Two roof runners carry the gantry of a bottle-spraying machine, and this beam ties them together ahead of the gantry's column. The runners' inner faces are 312 mm to each side of the machine's centre line, and the runners are 80 mm tall. The beam lies in line with outer beams that meet the runners 180 mm ahead of the turntable's axis. Behind it a motor on the column travels sideways and up and down past the beam; its front face is 156 mm ahead of the same axis. A cable carrier rides on the column too, under the beam, and at the top of its travel comes to 2 mm below the runners' underside. The crossways drive can push with 2 kN, and somebody may lean on the middle with 1 kN. Glaze mist settles here and is washed off. The works builds 20 machines a year, with one beam each.

The passing motor sets the width. An 80 mm square tube on this line would reach back to 140 mm from the turntable's axis and stand 16 mm in the motor's way. A tube 40 mm wide ends at 160 mm and leaves 4 mm. That is little, so the beam's place has to be checked after welding.

The height is the runners' own 80 mm, so top and bottom faces are flush and the weld runs round the whole end. A deeper beam would meet the cable carrier, which leaves only 2 mm below this one, so the underside has to be checked after welding too. With 2 mm walls the section modulus is about 9.5 cm³. A 1 kN load in the middle of 624 mm gives 156 N m and 16 MPa, and the 2 kN push adds about 4 MPa.

It is sawn square at both ends from 304 box section, which stands the washing, and needs no holes.

The part in build123d (millimetres):

```python
"""Cross beam, drawn about its own middle, which lies 180 mm ahead of the turntable's axis; x runs across the machine, y to its rear and z up."""

from build123d import *

CUT = Mode.SUBTRACT
TUBE_WALL = 2
TUBE = 80
RUNNER_X, RUNNER_W = 332, 40


def box_tube(plane, w, h, wall, length):
    """Box section about the plane's normal, half of its length to each side."""
    with BuildSketch(plane) as section:
        RectangleRounded(w, h, wall + 1)
        RectangleRounded(w - 2 * wall, h - 2 * wall, 1, mode=CUT)
    extrude(section.sketch, length / 2, both=True)


with BuildPart() as beam:
    box_tube(Plane.YZ, RUNNER_W, TUBE, TUBE_WALL, 2 * RUNNER_X - RUNNER_W)

result = beam.part
```
